In a vehicle's gearbox, this is the large wheel of the first reduction, 5.15:1.

**Its mate:** a pinion on the motor, 20 teeth, module 1.5, helix 14° right-hand, profile shift +0.4, 26 mm wide, 95 mm away. It turns at up to 3,420 rpm and carries 25 Nm driving and 32 Nm braking, both ways.

**Its shaft:** a seat 30.045 mm in diameter and 21.8 mm long above a shoulder, with a key 8 mm wide that stands 3 mm out. A ring clamps the wheel from above.

**Room:** 83 mm around the shaft's axis, 38 mm high, in an oil bath.

The fit must not work loose when the load reverses. 150 a year.

The ratio gives 103 teeth, cut left-hand to mesh with the right-hand pinion. A shift of −0.4 balances the pinion's +0.4, so the pair runs at 95 mm with a stronger pinion tooth. The tips reach 80.5 mm from the axis, 2.5 mm inside the room.

Braking puts 32 Nm / 15.5 mm = 2.1 kN on the teeth, at 5.5 m/s when driving at full speed. I use 16MnCr5, turned, hobbed and case hardened, with the bore ground afterwards because hardening distorts it.

The wheel must pass 165 Nm in both directions, and a key alone would hammer loose. So the bore is 30 mm and the wheel is shrunk on with 0.045 mm of grip, which holds some 500 Nm; the broached keyway only backs it. At 180 °C the bore opens by 0.055 mm, only 0.01 mm more than the grip, and more heat would soften the teeth. So the shaft is also chilled to −70 °C in dry ice, which takes another 0.02 mm off its seat, and the wheel drops on with 0.03 mm of play. The wheel is 22 mm wide, 0.2 more than its seat, so the ring clamps the wheel and not the shaft. It stays a solid disc.

The model, in CadQuery:

```python
"""Helical wheel."""

import math
import cadquery as cq


def sin(degrees):
    return math.sin(math.radians(degrees))


def cos(degrees):
    return math.cos(math.radians(degrees))


def tan(degrees):
    return math.tan(math.radians(degrees))


def polar(radius, angle):
    return (radius * cos(angle), radius * sin(angle))


MODULE = 1.5
HELIX = 14
WHEEL_TEETH = 103
HELICAL_SHIFT = 0.4
BACKLASH = 0.12
GEAR_W = 22
HELICAL_BORE = 30
KEYS = {15: (5, 5, 3), 20: (6, 6, 3.5), 30: (8, 7, 4)}  # DIN 6885: shaft to width, height, depth in the shaft


def flank(module, teeth, shift, backlash, helix=0, tip=1, root=1.25):
    """One side of a 20 degree involute tooth, from root to tip, as (radius, half angle)."""
    r, pressure = module * teeth / 2 / cos(helix), math.atan(tan(20) / cos(helix))
    base, low, high = r * math.cos(pressure), r + module * (shift - root), r + module * (shift + tip)
    half = (math.pi / 2 + 2 * shift * tan(20)) / teeth - backlash / 2 / r + math.tan(pressure) - pressure
    radii = [low + (high - low) * (k / 4) ** 1.5 for k in range(5)]
    return [(q, math.degrees(half - math.tan(math.acos(base / q)) + math.acos(base / q))) for q in radii]


def helical_teeth(teeth, width, helix, shift):
    """Teeth about z = 0; one of them points along x there."""
    twist = math.degrees(width * 2 * sin(helix) / (MODULE * teeth))
    side = flank(MODULE, teeth, shift, BACKLASH, helix)
    (root, root_angle), tip = side[0], side[-1][0]
    pitch = 360 / teeth

    outline = cq.Workplane("XY", origin=(0, 0, -width / 2)).moveTo(*polar(root, -twist / 2 - root_angle))
    for k in range(teeth):
        middle = -twist / 2 + k * pitch
        up = [polar(r, middle - a) for r, a in side]
        down = [polar(r, middle + a) for r, a in reversed(side)]
        outline = (
            outline.spline(up[1:], includeCurrent=True)
            .threePointArc(polar(tip, middle), down[0])
            .spline(down[1:], includeCurrent=True)
            .threePointArc(polar(root, middle + pitch / 2), polar(root, middle + pitch - root_angle))
        )
    return outline.close().twistExtrude(width, twist)


def keyway_top(shaft):
    return shaft / 2 + KEYS[shaft][1] - KEYS[shaft][2] + 0.3


def keyed_bore(shaft, z0, z1):
    r = shaft / 2
    bore = (
        cq.Workplane("XZ")
        .polyline([(0, z0), (r + 0.5, z0), (r, z0 + 0.5), (r, z1 - 0.5), (r + 0.5, z1), (0, z1)])
        .close()
        .revolve(360, (0, 0, 0), (0, 1, 0))
    )
    keyway = cq.Workplane("XY", origin=(0, 0, z0)).box(
        keyway_top(shaft), KEYS[shaft][0], z1 - z0, centered=(False, True, False)
    )
    return bore.union(keyway)


result = helical_teeth(WHEEL_TEETH, GEAR_W, -HELIX, -HELICAL_SHIFT).cut(
    keyed_bore(HELICAL_BORE, -GEAR_W / 2, GEAR_W / 2)
)
```
